Our servo drive ships with its internal braking resistor connected. Customers who fit a bigger one outside must be able to break that connection at the terminal plug, so we need a removable bridge between two neighbouring ways.

The ways are 5.08 mm apart. Each has a square well, 2.52 mm across and 8.5 mm deep from the plug's face, with a spring clamp made for bare wire. The bridge carries 7.6 A in short bursts, at up to 380 V. Whatever shows above the plug gets a clear sleeve with a 0.25 mm wall, so leave it a plain shape that a sleeve can be threaded over. We need 20,000 a year.

Clamps made for wire want a wire, so the bridge is a U bent from flat copper, 2.4 x 0.8 mm. Its width nearly fills the 2.52 mm wells, which stops the legs from twisting. The section is 1.92 mm², so 7.6 A means 4 A/mm², and only in bursts.

The legs are 12 mm long overall. They reach the floor of the wells and leave a bow 3.5 mm high above the plug, enough to pull on. The U is 7.6 mm wide outside, so its legs stand against the outer walls of the two wells.

Both bends have a 1 mm inside radius, more than the metal's thickness, so the copper doesn't crack. The section stays the same from end to end, and the sleeve threads over a leg and round the bow. Tin plating keeps the contact faces from tarnishing.

The part in FreeCAD (millimetres):

```python
"""Link. A U of flat wire; z = 0 is its top."""

import FreeCAD as App
import Part
from FreeCAD import Vector

LINK_W, LINK_T, LINK_SPAN, LINK_LEG, LINK_R = 2.4, 0.8, 7.6, 12, 1


def rounded_block(width, span, bottom, top, r):
    """A block centred on x and y, its two top edges along x rounded."""
    box = Part.makeBox(width, span, top - bottom, Vector(-width / 2, -span / 2, bottom))
    edges = [e for e in box.Edges
             if abs(e.CenterOfMass.x) < 1e-6 and abs(e.CenterOfMass.z - top) < 1e-6]
    return box.makeFillet(r, edges)


outer = rounded_block(LINK_W, LINK_SPAN, -LINK_LEG, 0, LINK_R + LINK_T)
inner = rounded_block(LINK_W + 2, LINK_SPAN - 2 * LINK_T, -LINK_LEG - 1, -LINK_T, LINK_R)
link = outer.cut(inner)

result = link
Part.show(result)
```
